Design the shell over the first bone of a right middle finger in a data glove. It carries the hinge and angle sensor for the shell ahead.

Datum: hinge axis; x forward, y toward the thumb, z up; mm.
- Finger: 18.5 wide, 16.5 deep, knuckle at x = -45.
- Next shell: ears of radius 4.8, outer faces y = -11 and 11.7; swings from 5° past straight to 100° bent. Past straight, it presses 95° above forward, at radius 7 to 9. Bent, it presses 138° below forward, at radius 8 to 10.5 (-y) and 11 to 13.5 (+y).
- Pins: 3 mm shank at -y; 6.95 mm journal at +y, ending at y = 13.8.
- Sensor board: 21.9 x 12 x 0.8, inner face y = 14, front end x = 7.5; two screws at x = -10.6, z = ±3.7, reaching 3.2 deeper.
- A 2.5 mm elastic cord, four wires and a 0.8 mm limit cord come from behind. The limit cord comes taut before the wires do.

The index finger slides past at +y, the ring finger at -y. Load: 20 N, 50 mm ahead. Ten yearly.

One wearer's size and ten a year point to printing, in PETG. The shell prints top down on its flat, which is about 9 mm wide between the rounded edges.

The bore is 19.5 mm wide, and 19.3 mm deep to leave room for foam. On top the shell runs back 36.5 mm in a narrowing tail, where a cable tie lashes the cord. Its sides stop at 23 mm, which frees the finger's flanks.

The load makes 1 N m. Raised horns take it 8 mm from the axis, 62 N each. In a fist, heels under the cheeks do.

The plain cheek is 2.2 mm thick. The sensor plate is 2.8 mm, with a 0.8 mm pocket for the board. The journal bears on about 1.7 mm of what is left: 62/(6.95 × 1.7) = 5 MPa. The screw pilots are blind, 3.8 mm deep, and end 0.7 mm short of the bore.

A sloping hood over the board eases the index finger past. An eye at the rear holds the wires, and the limit cord is knotted in front of a 1.2 mm hole in it.

CAD program (CadQuery, mm):

```python
"""Middle base."""

import math
import cadquery as cq

HALF, HIGH, BASE, SKIRT, JOINT, DEEP = 11, 10, 36.5, 23, 18.5, 16.5
FINGER_PLAY = 0.5  # what the bore has over the joint's breadth; BASE_STEP comes on top, on the plain side
OVER, BEND, NOTCH, STOP, HEEL, BAND = 5, 100, 38, 9, 8, 11.5
SHELL_WALL = 1.6  # under a tie
BASE_STEP = 0.5
BASE_RISE = 1.4
BASE_FLAT, BASE_SOLE = 6, 5  # half widths of its flat top and of its band under the finger
BASE_EDGE_R, BORE_EDGE_R = 3.5, 2.5
TAIL, TAIL_R = ((4.5, 7.2), (0, 2.2)), 4  # from the tip, half width
TAIL_RAKE = 2.2  # how far the side walls' rear edges lean back
TAIL_TIE, TAIL_NOTCH = 6.5, 2.2  # from the tail's tip
EAR_R, EAR_GAP, CHEEK_T, CHEEK_BREAK = 4.8, 0.3, 2.2, 0.8
SENSOR_EAR = 0.7  # what the ear and its arm stand out on the sensor's side
EAR_ROOT = 5
ROOT_DEPTH = 2.6
HORN_TOP = 2
HORN_L = 7.5
HEEL_BAND = 2.5
SENSOR_HEEL = 11
SKIN_GAP, SKIN_EDGE_R, PALM_CORNER_R = 5, 0.5, 2
PALM_EDGE = 3.3
FAR = 40  # beyond any shell
PIN_CHAMFER = 0.3
SHANK_BORE = 3
PIN_SINK = 4.2
JOURNAL_BORE = 7
PLATE_X, PLATE_HALF, PLATE_T, PLATE_R = (-15.6, 8.7), 7.2, 2.8, 3
HOOD_X, HOOD_OUT = (-10, -2), 1.5  # a ramp over the sensors that face the thumb
CARRIER_X, CARRIER_HALF, CARRIER_T, CARRIER_R, CARRIER_PLAY = (-14.4, 7.5), 6, 0.8, 1.8, 0.2
CARRIER_SCREWS = ((-10.6, 3.7), (-10.6, -3.7))
CARRIER_PILOT_DEPTH = 3.8
CARRIER_PAD_X = -13.3
SOLDER_ROOM = (2, 5.8, 0.6)  # under those pads
WIRE_WAY = 6
EYE_L, EYE_OUT, EYE_HOLE, EYE_WALL, EYE_LEG, EYE_ROOT = 2.4, 2.7, (1.5, 4.4), 0.8, 1.5, 1.3  # the loop that holds a sensor's wires
LIMIT_EYE, LIMIT_EYE_WALL = (1.7, 3.8), 1.2  # the hole for the limit cord in that loop: from the shell's side, and over its axis
FINGER_PAD = (4.5, 7, 2)
PAD_SQUEEZE = 0.3
CORD_HOLE = 2.7
LASH_W = 2.3
LIMIT_HOLE = 1.2
TIE_W = 2.5
TIE_T = 1
TIE_PLAY = 0.5
SMALL_PILOT = 1.25


def polar(r, angle):
    return r * math.cos(math.radians(angle)), r * math.sin(math.radians(angle))


def side_plane(y=0.0, x=0.0):
    """A workplane with x and z as its axes, at y; it faces -y."""
    return cq.Workplane("XZ", origin=(x, y, 0))


def rounded_bar(points, radius):
    """A bar that runs back from the hinge, with all its long edges rounded."""
    return cq.Workplane("YZ").polyline(points).close().extrude(-BASE).edges("|X").fillet(radius)


def side_wall():
    """What the wearer's joint leaves of the shell's width, at the sensed hinge."""
    return HALF - (JOINT + FINGER_PLAY) / 2


def base_roof():
    """From the finger's axis to the pads' seats, over and under the first bone."""
    return DEEP / 2 + FINGER_PAD[2] * (1 - PAD_SQUEEZE)


def base_section():
    """Flat top, sloping shoulders, upright sides and a flat band under the finger."""
    half, high = HALF + BASE_STEP, HIGH + BASE_RISE
    right = [(BASE_FLAT, high), (half, high - half + BASE_FLAT), (half, half - BASE_SOLE - high), (BASE_SOLE, -high)]
    return rounded_bar(right + [(-y, z) for y, z in right[::-1]], BASE_EDGE_R)


def base_bore():
    """On the sensor's side it is no wider than the joint's, which leaves the carrier's screws their depth."""
    roof, slope = base_roof(), HIGH + BASE_RISE - side_wall() * math.sqrt(2)

    def flank(way):
        half = HALF - side_wall() + (0 if way > 0 else BASE_STEP)
        return [(way * y, z) for y, z in ((BASE_FLAT + slope - roof, roof), (half, BASE_FLAT + slope - half), (half, half - BASE_SOLE - slope), (BASE_SOLE + slope - roof, -roof))]

    return rounded_bar(flank(1) + flank(-1)[::-1], BORE_EDGE_R)


def palm_edge(angle, knee, band, high):
    """A shell's edge on the palm side. Out to knee it runs half the skin's gap short of the V's middle line, which lies at angle under the finger's axis; then down to its band's square end."""
    (u, v), (du, dv) = polar(knee, -angle), polar(SKIN_GAP / 2, 90 - angle)
    points = ((SKIN_GAP / 2 / math.sin(math.radians(angle)), 0), (u + du, v + dv), (band, PALM_EDGE - high), (band, -FAR))
    return [(-x, z) for x, z in points]


def skin_edges(shell, bore, palm):
    """The edges in which a shell's bore meets its V."""
    line = cq.Wire.makePolygon([cq.Vector(x, 0, z) for x, z in palm])

    def on_v(p):
        return p.z < 0 and line.distance(cq.Vertex.makeVertex(p.x, 0, p.z)) < SKIN_EDGE_R

    def on_bore(p):
        return bore.val().distance(cq.Vertex.makeVertex(p.x, p.y, p.z)) < 0.01

    return shell.edges().filter(lambda e: all(on_v(e.positionAt(t)) for t in (0.1, 0.5, 0.9)) and on_bore(e.positionAt(0.5)))


def heel(radius):
    """Side view of a fist's stop, whose face lies on the V's middle line: its corners, from the hinge along that face."""
    angle = -NOTCH - BEND
    (u, v), (du, dv) = polar(radius + HEEL_BAND, angle), polar(EAR_R, angle - 90)
    return [(0, 0), (u, v), (u + du, v + dv), (du, dv)]


def plain_cheek():
    """The broken edge lets it slide past the next finger."""
    angle = -NOTCH - BEND
    _, tip, back, top = heel(HEEL)
    return (
        side_plane(-HALF - EAR_GAP)
        .moveTo(*top)
        .lineTo(*back)
        .lineTo(*tip)
        .lineTo(*polar(EAR_R, angle))
        .threePointArc(polar(EAR_R, angle + 135), top)
        .close()
        .extrude(CHEEK_T)
        .faces("<Y")
        .edges()
        .chamfer(CHEEK_BREAK)
    )


def cheek_root(length, face):
    """Ramps at 45 degrees from the wall up to a plain cheek's face: the next finger is eased aside, and finds no step to land on."""
    width = 2 * (EAR_R - CHEEK_BREAK)
    long, wide = length + ROOT_DEPTH, width + 2 * ROOT_DEPTH
    return (
        side_plane(face)
        .moveTo(-length / 2, 0)
        .rect(length, width)
        .workplane(offset=-ROOT_DEPTH)
        .moveTo(-long / 2, 0)
        .rect(long, wide)
        .workplane(offset=-ROOT_DEPTH)
        .moveTo(-long / 2, 0)
        .rect(long, wide)
        .loft(ruled=True)
    )


def pin_seat(face):
    """The countersunk bore in a plain cheek."""
    sink, depth = (PIN_SINK - SHANK_BORE) / 2, CHEEK_T + EAR_GAP
    return (
        cq.Workplane("XY")
        .polyline([(0, face), (PIN_SINK / 2, face), (SHANK_BORE / 2, face + sink), (SHANK_BORE / 2, face + depth), (0, face + depth)])
        .close()
        .revolve(360, (0, 0), (0, 1))
    )


def plate(y, thick):
    """The sensor plate's outline, extruded from y towards -y."""
    return side_plane(y, sum(PLATE_X) / 2).rect(PLATE_X[1] - PLATE_X[0], 2 * PLATE_HALF).extrude(thick).edges("|Y").fillet(PLATE_R)


half, high = HALF + BASE_STEP, HIGH + BASE_RISE
cheek = HALF + SENSOR_EAR + EAR_GAP
face = cheek + PLATE_T  # outer face of the sensor plate and carrier
plain_face = -HALF - EAR_GAP - CHEEK_T
run, rise = polar(1, BEND)  # the band ends the skin's gap behind the underside of the bent shell
palm = palm_edge(180 - NOTCH - BEND, SENSOR_HEEL, HIGH * rise - BAND * run + SKIN_GAP, high)
bore = base_bore()

# the pointed tail
edge = [(0, FAR), (-SKIRT, FAR), (-SKIRT, half), *((x - BASE, y) for x, y in TAIL)]
tail = (
    cq.Workplane("XY", origin=(0, 0, -FAR))
    .polyline(edge + [(x, -y) for x, y in edge[::-1]])
    .close()
    .extrude(2 * FAR)
    .edges("|Z")
    .filter(lambda e: e.Center().x < -SKIRT - 1)
    .fillet(TAIL_R)
)
shell = base_section().intersect(tail)

# raised front corners
horns = (
    side_plane(half)
    .polyline([(0, 0), (0, STOP), (-HORN_TOP, STOP), (-HORN_L, EAR_R - 1), (-HORN_L, 0)])
    .close()
    .extrude(2 * half)
)
shell = shell.union(horns)
shell = shell.union(plate(cheek, 2 * ROOT_DEPTH))  # root of the sensor plate
shell = shell.union(cheek_root(EAR_ROOT, plain_face))

# hood over the sensor
eave = CARRIER_HALF + 2 * CARRIER_PLAY
hood = (
    cq.Workplane("YZ", origin=(HOOD_X[0], 0, 0))
    .polyline([(BASE_FLAT, eave), (face + HOOD_OUT, eave), (face + HOOD_OUT, eave + 0.6), (face - 1, STOP + 0.4), (BASE_FLAT, STOP + 0.4)])
    .close()
    .extrude(HOOD_X[1] - HOOD_X[0])
)
shell = shell.union(hood).cut(bore)

# front edge, V on the palm side, and no band under the tail
shoulder = high - half + BASE_FLAT
(knee_x, knee_z), (band_x, band_z) = palm[1:3]
profile = (
    side_plane(FAR)
    .polyline([(0, 0), polar(FAR, 90 + OVER), (-BASE, FAR), (-BASE, shoulder), (-SKIRT - TAIL_RAKE, shoulder), (-SKIRT, 0), (-SKIRT, -FAR), *palm[::-1]])
    .close()
    .extrude(2 * FAR)
    .edges(cq.selectors.NearestToPointSelector((knee_x, 0, knee_z)) + cq.selectors.NearestToPointSelector((band_x, 0, band_z)))
    .fillet(PALM_CORNER_R)
)
shell = shell.intersect(profile)
shell = skin_edges(shell, bore, palm).fillet(SKIN_EDGE_R)

# room for the ears
shell = shell.cut(side_plane(cheek).circle(EAR_R + EAR_GAP).extrude(cheek + HALF + EAR_GAP))
shell = shell.union(plain_cheek()).cut(pin_seat(plain_face))

# sensor plate
sensor_plate = plate(face, PLATE_T).union(side_plane(face).polyline(heel(SENSOR_HEEL)).close().extrude(PLATE_T))
shell = shell.union(sensor_plate)
floor = face - CARRIER_T
pocket = (
    side_plane(face, sum(CARRIER_X) / 2)
    .rect(CARRIER_X[1] - CARRIER_X[0] + 2 * CARRIER_PLAY, 2 * (CARRIER_HALF + CARRIER_PLAY))
    .extrude(CARRIER_T)
    .edges("|Y")
    .fillet(CARRIER_R + CARRIER_PLAY)
)
shell = shell.cut(pocket)

# room for the solder joints
solder_room = side_plane(floor, CARRIER_PAD_X).rect(*SOLDER_ROOM[:2]).extrude(SOLDER_ROOM[2]).edges("|Y").fillet(SOLDER_ROOM[2])
shell = shell.cut(solder_room)

# the wires' way out of the pocket
shell = shell.cut(side_plane(face, PLATE_X[0]).rect(2 * PLATE_R, WIRE_WAY).extrude(CARRIER_T))

journal = (
    cq.Workplane("XY")
    .polyline([(0, floor), (JOURNAL_BORE / 2 + PIN_CHAMFER, floor), (JOURNAL_BORE / 2, floor - PIN_CHAMFER), (JOURNAL_BORE / 2, cheek), (0, cheek)])
    .close()
    .revolve(360, (0, 0), (0, 1))
)
shell = shell.cut(journal)

# blind, so that the screws' points never meet the skin
shell = shell.cut(side_plane(floor).pushPoints(CARRIER_SCREWS).circle(SMALL_PILOT / 2).extrude(CARRIER_PILOT_DEPTH))

# eye for the wires and the limit cord
proud, low, top = EYE_OUT + EYE_HOLE[0] / 2 + EYE_WALL, -EYE_HOLE[1] / 2 - EYE_LEG, LIMIT_EYE[1] + LIMIT_HOLE / 2 + LIMIT_EYE_WALL
eye = (
    cq.Workplane("YZ", origin=(-SKIRT, half + (proud - EYE_ROOT) / 2, (low + top) / 2))
    .rect(proud + EYE_ROOT, top - low)
    .extrude(EYE_L)
    .edges("|X")
    .fillet(EYE_LEG)
)
wire_hole = cq.Workplane("YZ", origin=(-SKIRT, half + EYE_OUT, 0)).rect(*EYE_HOLE).extrude(EYE_L).edges("|X").fillet(0.4)
limit_hole = cq.Workplane("YZ", origin=(-SKIRT, half + LIMIT_EYE[0], LIMIT_EYE[1])).circle(LIMIT_HOLE / 2).extrude(EYE_L)
shell = shell.union(eye.cut(wire_hole).cut(limit_hole))

# two slots for the tie that goes over a tether; the tether runs along x
tie_x, slot_y = TAIL_TIE - BASE, (LASH_W + TIE_T) / 2
slots = (
    cq.Workplane("XY", origin=(tie_x, 0, high - 1.5 * SHELL_WALL))
    .pushPoints([(0, slot_y), (0, -slot_y)])
    .rect(TIE_W + TIE_PLAY, TIE_T + TIE_PLAY / 2)
    .extrude(3 * SHELL_WALL)
)
shell = shell.cut(slots)

# sinks the tie into a thick wall
sink = (
    cq.Workplane("XY", origin=(tie_x, 0, high - SHELL_WALL))
    .rect(TIE_W + TIE_PLAY, LASH_W + 2 * TIE_T + TIE_PLAY / 2)
    .extrude(-SHELL_WALL)
)
shell = shell.cut(sink)

# the tether's way in
way_in = cq.Workplane("XY", origin=(-BASE, 0, high)).slot2D(2 * TAIL_NOTCH, CORD_HOLE).extrude(-2 * SHELL_WALL)
shell = shell.cut(way_in)

result = shell
```
